Power cables enter a cabinet through a large opening in its side, 444 mm long and 103 mm high. Behind it, this part has to shut the opening off from the cabinet's inside while the terminals stay within reach. The same part goes on the left and the right side.

Datum: the cabinet's side face, middle of the opening, top of the shelf behind it. The opening's centre is 51 mm up.

- The shelf ends 110 mm inward; the side panel's skin is 1.5 mm thick.
- A terminal block, 80 mm deep and 68 mm high with its lid, stands inside. Four M6 screws, 222 × 44 mm, centred 68 mm in.
- Four live bars leave inward: 25 × 5 mm, 48 mm apart, undersides 22 mm above the block's seat, up to 285 A. At least 10 mm from any metal.
- A bare earth bar, 25 × 5 mm, lies on the same seat, 135 mm to one side (the other side in the opposite wall). M10 bolts 62 and 92 mm in.
- 600 a year.

A tray on its side, open toward the cables, closes the hole on five sides. I fold it from 1.5 mm DC01 and powder-coat it; the shelf carries the load. It is 468 × 118 mm outside, larger than the opening, and 106 mm deep. Its back stands 111 mm in, 1 mm past the shelf's inner edge, and its rim stops 3.5 mm short of the panel's skin. The terminal block reaches 108 mm in, and the floor is flat just that far. With the back at the shelf's edge, the floor's bend would begin at 107 mm, and the block's lower edge would ride up by 0.4 mm.

All four live bars pass the back through one window of 200 × 30 mm. A separate hole for each bar would leave steel around a single 285 A conductor, and that steel would heat up. In one window the currents cancel. It leaves 12.5 mm above and below the bars, and 15.5 mm at the ends.

The earth bar gets a slot 30 mm wide and 9 mm high, cut through the bend so that the bar can lie flat on the floor. Slot and bolt holes are repeated at both ±135 mm, which makes one box fit either side. Powder under the earth bar would leave this steel box without a sure earth, 12.5 mm from live bars. I therefore have the floor's upper face masked before coating: at both ±135 mm a strip 30 mm wide, from the slot to 45 mm from the cabinet's side face, on which the bolts press the bar. A film of contact grease keeps the bare steel from rusting.

The part in CadQuery (millimetres):

```python
"""Terminal box. The origin is the middle of its back, 111 mm in from the cabinet's side face and 59 mm above the shelf; y points up, and -z toward the cables."""

import math
import cadquery as cq

SKIN_T = 1.5
CORNER_GAP = 0.2
SHELF_IN = 110
BOX_IN = SHELF_IN + 1  # to the box's back, so that the floor is flat under the whole block
SHELF_TOPS = (1040, 1384)
BLOCK_IN = 68
TERMINAL_PITCH = 48
TERMINAL_BED = 22
BARRIER_T = 8
BARRIERS_L = 4 * TERMINAL_PITCH + BARRIER_T
TERMINAL_SCREWS = (222, 44)
TERMINAL_BOX = (468, 118, 106)
BOX_WINDOW, BOX_SLOT = (BARRIERS_L, 30, 5), (30, 9)  # for the four live bars; for the earth bar
TERMINAL_Z = SHELF_TOPS[1] + SKIN_T
EARTH_Y, EARTH_BOLT_INS = 135, (62, 92)  # the cable's bolt, and the bar's own
BAR_T = 5
BUS_Z = TERMINAL_Z + TERMINAL_BED + BAR_T / 2
CLEAR = {3: 3.4, 4: 4.5, 5: 5.5, 6: 6.6, 8: 9, 10: 11, 12: 13.5}
BOTH = (-1, 1)


def tray(width, height, depth, t=SKIN_T):
    """A square-folded pan, by its outside sizes."""
    flat_w, flat_h = width - 4 * t, height - 4 * t
    leg = depth - 2 * t
    diag = math.sqrt(0.5)
    sheet = cq.Workplane("XY").box(flat_w, flat_h, t, centered=(True, True, False)).translate((0, 0, -t))
    for turn in range(0, 360, 90):
        reach, along = (flat_h, flat_w) if turn % 180 else (flat_w, flat_h)
        edge = reach / 2
        bend = (
            cq.Workplane("XZ", origin=(edge, 0, -2 * t))
            .moveTo(0, 2 * t)
            .threePointArc((2 * t * diag, 2 * t * diag), (2 * t, 0))
            .lineTo(t, 0)
            .threePointArc((t * diag, t * diag), (0, t))
            .close()
            .extrude(along / 2, both=True)
        )
        wall = (
            cq.Workplane("XY", origin=(edge + 1.5 * t, 0, -2 * t))
            .rect(t, along + 2 * (t - CORNER_GAP))
            .extrude(-leg)
        )
        side = bend.union(wall).rotate((0, 0, 0), (0, 0, 1), turn)
        sheet = sheet.union(side)
    return sheet


# Shuts the cable opening off from the cabinet; the bars reach through its back, which lies on z = 0
floor = -TERMINAL_BOX[1] / 2 + SKIN_T
window = (
    cq.Workplane("XY", origin=(0, floor + BUS_Z - TERMINAL_Z, 0))
    .rect(BOX_WINDOW[0], BOX_WINDOW[1])
    .extrude(-4 * SKIN_T)
    .edges("|Z")
    .fillet(BOX_WINDOW[2])
)
slots = (
    cq.Workplane("XY", origin=(0, floor, 0))
    .rarray(2 * EARTH_Y, 1, 2, 1)
    .rect(BOX_SLOT[0], 2 * BOX_SLOT[1])
    .extrude(-4 * SKIN_T)
)
screws = (
    cq.Workplane("XZ", origin=(0, floor, BLOCK_IN - BOX_IN))
    .rarray(*TERMINAL_SCREWS, 2, 2)
    .circle(CLEAR[6] / 2)
    .extrude(SKIN_T)
)
# The earth bar earths the box: before coating, mask the floor's upper face under it, 30 wide, from each slot to 45 from the cabinet's side face
bolts = (
    cq.Workplane("XZ", origin=(0, floor, -BOX_IN))
    .pushPoints([(side * EARTH_Y, y) for side in BOTH for y in EARTH_BOLT_INS])
    .circle(CLEAR[10] / 2)
    .extrude(SKIN_T)
)
box = tray(*TERMINAL_BOX).cut(window).cut(slots).cut(screws).cut(bolts)

result = box
```
